A drawn-cup roller clutch, 20 mm outside and 26 mm long, lets a helicopter's rotors run on when the motor stops, and this pulley is the housing that must keep its thin shell round. A 15 mm wide HTD 5M belt from a flanged 20-tooth motor pulley at 12,000 rpm drives it at 4,000 rpm with up to 14 N m. Measured up from the clutch's lower end, the belt's middle is at 14 mm, a 42 mm flange turns on the same shaft at −1 mm, a larger wheel's rim passes underneath at −2.5 mm, an idler's screw head 44 mm from the axis reaches up to 2.4 mm, fixed lugs hang down to 26 mm outside a radius of 24 mm, and the windows that the wheel turns through in two fixed plates, 38 mm either side of the axis, end at 24 mm; we build 300 a year.

Three to one from 20 teeth makes 60, which is 94.4 mm across the tips. At 14 N m the belt pulls 14 / 0.0477 = 293 N, little for the rim, so the clutch seat decides the shape.

The hub is 34 mm across, which leaves 7 mm of wall round the clutch. Its bore is 0.03 mm under 20 for a press fit over the full 26 mm.

The rim is 17 mm wide for the 15 mm belt and sits from 5.5 to 22.5 mm up. That centres it on the belt and leaves 8 mm above the wheel below, 3.1 mm above the idler's screw and 1.5 mm under the upper edges of the plates' windows. It needs no flanges, as the motor pulley has them.

A 3 mm web with six 20 mm holes joins hub and rim. The wheel is milled from a sawn 7075 disc, and the grooves are drilled, then milled from both sides, so no gear cutter is needed.

The part in FreeCAD (millimetres):

```python
"""Clutch pulley."""

import math
import FreeCAD as App
import Part
from FreeCAD import Vector

LEAD_IN = 0.4
CUP = 0.03
CLUTCH_TEETH = 60
HTD5 = dict(pitch=5, land=0.57, groove=3.2, depth=2.2, flare=6, tip=0.48)
FIRST_Z = 383
CLUTCH_FACE = 17
CLUTCH_D = 20
CLUTCH_HUB = 17
CLUTCH_Z = 369
CLUTCH_L = 26
X = Vector(1, 0, 0)
Z = Vector(0, 0, 1)


def polar(r, angle, z=0):
    return Vector(r * math.cos(math.radians(angle)), r * math.sin(math.radians(angle)), z)


def pitch_r(teeth, belt=HTD5):
    return teeth * belt["pitch"] / (2 * math.pi)


def tip_r(teeth, belt=HTD5):
    return round(pitch_r(teeth, belt) - belt["land"], 2)


def groove_r(teeth, belt=HTD5):
    return tip_r(teeth, belt) - belt["depth"] + belt["groove"] / 2


def groove_flank(teeth, belt=HTD5):
    """Half of the HTD groove on +x: its floor, where the round root meets the flared flank, and the start, middle and end of the tip's radius."""
    tip, radius, centre = tip_r(teeth, belt), belt["groove"] / 2, X * groove_r(teeth, belt)
    along, across = polar(1, belt["flare"]), polar(1, belt["flare"] + 90)
    foot = centre + across * (radius + belt["tip"])
    corner = foot + along * (math.sqrt((tip - belt["tip"]) ** 2 - foot.dot(across) ** 2) - foot.dot(along))
    outward = corner * (1 / corner.Length)
    halfway = (outward - across).normalize()
    return (centre - X * radius, centre + across * radius, corner - across * belt["tip"],
            corner + halfway * belt["tip"], outward * tip)


def groove_edges(teeth, belt=HTD5):
    floor, *flank = groove_flank(teeth, belt)
    root, neck, middle, tip = flank
    far_root, far_neck, far_middle, far_tip = [Vector(p.x, -p.y, 0) for p in flank]
    return [
        Part.Arc(far_tip, far_middle, far_neck).toShape(),
        Part.LineSegment(far_neck, far_root).toShape(),
        Part.Arc(far_root, floor, root).toShape(),
        Part.LineSegment(root, neck).toShape(),
        Part.Arc(neck, middle, tip).toShape(),
    ]


def toothed_face(teeth, belt=HTD5):
    tip, step = groove_flank(teeth, belt)[-1], 360 / teeth
    next_tip = App.Rotation(Z, step).multVec(Vector(tip.x, -tip.y, 0))
    land = Part.Arc(tip, polar(tip.Length, step / 2), next_tip).toShape()
    tooth = groove_edges(teeth, belt) + [land]
    return Part.Face(Part.Wire([edge.rotated(Vector(), Z, k * step) for k in range(teeth) for edge in tooth]))


def webbed_wheel(teeth, z, face, hub, hub_l, hole_d):
    """Hub, pierced web and HTD 5M rim of a large pulley."""
    r = tip_r(teeth)
    wheel = toothed_face(teeth).translated(Z * z).extrude(Z * face)
    recess = face / 2 - 1.5
    for level in (z, z + face - recess):
        wheel = wheel.cut(Part.makeCylinder(r - 4.5, recess, Z * level))
    wheel = wheel.fuse(Part.makeCylinder(hub, hub_l)).removeSplitter()
    for k in range(6):
        wheel = wheel.cut(Part.makeCylinder(hole_d / 2, hub_l, polar(round(r / 2 + 5), k * 60)))
    return wheel


pulley = webbed_wheel(CLUTCH_TEETH, FIRST_Z - CLUTCH_Z - CLUTCH_FACE / 2, CLUTCH_FACE, CLUTCH_HUB, CLUTCH_L, 20)

# HFL1426 roller clutch
bore_r = (CLUTCH_D - CUP) / 2
pulley = pulley.cut(Part.makeCylinder(bore_r, CLUTCH_L))
pulley = pulley.cut(Part.makeCone(bore_r, bore_r + LEAD_IN, LEAD_IN, Z * (CLUTCH_L - LEAD_IN)))

result = pulley
Part.show(result)
```
